- Closes the front of an electronics cover on a desktop robot arm and carries the lid's front edge.
- Datum: the arm's vertical turning axis (x = 0, y = 0) and the base plate's top face (z = 0).
- Base plate: 2.5 mm thick, with 3.2 mm holes at x = 46, y = ±30. M3 screws come up from below.
- Lid: underside at z = 48, 112 mm wide, front edge at x = 76, with 3.2 mm holes at x = 82.5, y = ±50. M3 screws come from above.
- A turntable reaches x = 56.5 between z = 31.5 and 45.5. Posts below it reach x = 38.5.
- Circuit boards start at x = 84 and rise to z = 30.
- Two motor leads pass through, left or right of centre. Their plugs measure 7.8 x 4.5 mm.
- The cover's sides are open, and the inside can be reached there once the lid is on.
- Dry classroom; the load is the lid and a resting hand. 2,000 a year.

The panel has to join a screw line under the turntable's edge to one 36.5 mm farther back and 48 mm higher. One strip of 1.5 mm 5052 aluminium, laser-cut and bent twice to a Z, does this without a joint.

- The wall leans back about 25°. An upright wall at the foot's bend, x = 53, would run into the turntable. The leaning one passes it with about 9 mm to spare.
- The foot starts at x = 41, clear of the posts. The upper flange runs back to x = 88, above the boards.
- Both flanges have 4.2 mm holes for M3 clinch nuts, so that nobody has to hold a loose nut through the cover's open side or under the turntable.
- Two slots of 31 x 8 mm, at y = ±27, let the lead plugs through.
- It is 110 mm wide, 1 mm inside the lid at each side.
- The flanges' free corners are rounded to 4 mm. The panel is tumbled and anodised black.

The model, in CadQuery:

```python
"""Front panel. x and y start from the arm's turning axis; the base plate's top face is at z = 12 here, not 0."""

import math

import cadquery as cq

THIN_SHEET = 1.5
CLINCH_HOLE = 4.2  # for an M3 clinch nut
BASE_TOP = 12
COVER_X = 133.5
COVER_L = 115
COVER_Z = 60
COVER_SCREWS = [(COVER_X + a * 51, b * 50) for a in (-1, 1) for b in (-1, 1)]
PANEL_W = 110
FRONT_FOOT_X = 53
FRONT_TOE_X = 41
FRONT_SCREWS = [(46, -30), (46, 30)]


def both(points):
    """Each point and its mirror image across the second axis."""
    return [(s * a, b) for a, b in points for s in (-1, 1)]


def bend(point):
    """The edge across the sheet at this corner of its section."""
    return cq.selectors.NearestToPointSelector((point[0], 0, point[1]))


FOOT_LINE, LID_LINE, LID_FLANGE = BASE_TOP + THIN_SHEET / 2, COVER_Z - THIN_SHEET / 2, 12
FRONT_LINE = [(FRONT_TOE_X, FOOT_LINE), (FRONT_FOOT_X, FOOT_LINE), (COVER_X - COVER_L / 2 - 1, LID_LINE), (COVER_X - COVER_L / 2 + LID_FLANGE, LID_LINE)]
FRONT_SLOPE = cq.Plane(origin=(FRONT_FOOT_X, 0, FOOT_LINE), xDir=(0, 1, 0), normal=(LID_LINE - FOOT_LINE, 0, FRONT_FOOT_X - FRONT_LINE[2][0]))
FRONT_SLOT_Y = 27
FRONT_SLOT_UP = 28

# The two sides of the sheet, half its thickness above and below the middle line
slope_angle = math.atan2(LID_LINE - FOOT_LINE, FRONT_LINE[2][0] - FRONT_FOOT_X)
miter = THIN_SHEET / 2 * math.tan(slope_angle / 2)
shifts = (0, miter, miter, 0)
upper = [(x - m, z + THIN_SHEET / 2) for (x, z), m in zip(FRONT_LINE, shifts)]
lower = [(x + m, z - THIN_SHEET / 2) for (x, z), m in zip(FRONT_LINE, shifts)]

panel = (
    cq.Workplane("XZ")
    .polyline(upper + lower[::-1])
    .close()
    .extrude(PANEL_W / 2, both=True)
)

# Inside and outside of the bends
panel = panel.edges(bend(upper[1]) + bend(lower[2])).fillet(THIN_SHEET)
panel = panel.edges(bend(lower[1]) + bend(upper[2])).fillet(2 * THIN_SHEET)

# Corners of the foot and the lid flange
panel = panel.edges("|Z").fillet(4)

slots = (
    cq.Sketch()
    .push(both([(FRONT_SLOT_Y, FRONT_SLOT_UP)]))
    .rect(31, 8)
    .reset()
    .vertices()
    .fillet(3)
)
panel = panel.cut(cq.Workplane(FRONT_SLOPE).placeSketch(slots).extrude(THIN_SHEET, both=True))

clinch_holes = (
    cq.Workplane("XY")
    .pushPoints(FRONT_SCREWS + COVER_SCREWS[:2])
    .circle(CLINCH_HOLE / 2)
    .extrude(COVER_Z + THIN_SHEET)
)
panel = panel.cut(clinch_holes)

result = panel
```
